Two of these links, one on each side, keep a crawler's camera head level as it rises, so we need 50 a year. From the lower pivot, the upper one is 210 mm along the link. Both turn on shoulder screws 8 mm in diameter through polymer bushes, 10 mm outside, with a 1 mm flange. There are 7 mm between the faces at each pivot, and the link must float about 0.6 mm either way. A gas spring, 10 to 13° from the link's line and 13 mm outside its middle plane, pushes with 100 N on a 6 mm pin 150 mm along. The same pin holds a guard hoop, which needs an M5 screw 15 mm from it, at 68° to the link on its upper side. Hoisting the crawler by its head loads each link with about 700 N lengthwise. It works wet.

Seven millimetres, less the flange and the float, leave 4.8 mm, so the link is a flat plate of 4.76 mm. Stainless 304 needs no coating at the pivots. It is laser-cut; the bush and pin holes are then reamed in a jig, because their spacing keeps the head level.

The bar is 20 mm wide and its eyes are 24 mm. Both leave 14 mm of metal beside their holes: 700 / (14 × 4.76) = 10.5 MPa. The spring runs almost along the bar. Crosswise it pushes with 100 × sin 13° = 22.5 N, which bends the bar by 22.5 × 150 × 60 / 210 = 960 N mm, another 3 MPa at the pin's hole. Lengthwise it adds 1.5 MPa, and its offset of 13 mm bends the plate sideways by up to 1300 N mm: 1300 / (14 × 4.76² / 6) = 25 MPa. Together that is 40 MPa, and 304 yields at about 205.

The hoop's thread sits in a 14 mm ear on the upper edge, outside the bar, so it takes nothing from that section. The thread goes right through, so one shape serves left and right.

The model, in CadQuery:

```python
"""Rear arm."""

import math
import cadquery as cq

PLATE = 4.76


def polar(r, angle):
    return r * math.cos(math.radians(angle)), r * math.sin(math.radians(angle))


ARM_L = 210
LIFT_ANGLE = 39
SPRING_ARM = 150
ARM_W = 20
ARM_EYE = 24
BUSH_D = 10
HOOP_ANGLE, HOOP_SCREW, HOOP_EAR = 107, 15, 14  # a second screw keeps the hoop from folding
HOOP_X, HOOP_Y = polar(HOOP_SCREW, HOOP_ANGLE - LIFT_ANGLE)
HOOP_SCREW_AT = (SPRING_ARM + HOOP_X, HOOP_Y)
EYES = [(0, 0), (ARM_L, 0)]

eyes = cq.Workplane("XY").pushPoints(EYES).circle(ARM_EYE / 2).extrude(PLATE)
ear = cq.Workplane("XY").center(*HOOP_SCREW_AT).circle(HOOP_EAR / 2).extrude(PLATE)

arm = (
    cq.Workplane("XY")
    .box(ARM_L, ARM_W, PLATE, centered=(False, True, False))
    .union(eyes)
    .edges("|Z")
    .filter(lambda e: abs(abs(e.Center().y) - ARM_W / 2) < 0.01)
    .fillet(15)
)

arm = (
    arm.union(ear)
    .edges("|Z")
    .filter(lambda e: abs(e.Center().y - ARM_W / 2) < 0.01 and abs(e.Center().x - SPRING_ARM) < ARM_W)
    .fillet(4)
)

top = cq.Workplane("XY", origin=(0, 0, PLATE))
result = (
    arm.cut(top.pushPoints(EYES).circle(BUSH_D / 2).extrude(-PLATE))
    .cut(top.pushPoints([(SPRING_ARM, 0)]).circle(6 / 2).extrude(-PLATE))
    .cut(top.pushPoints([HOOP_SCREW_AT]).circle(5 / 2).extrude(-PLATE))
)
```
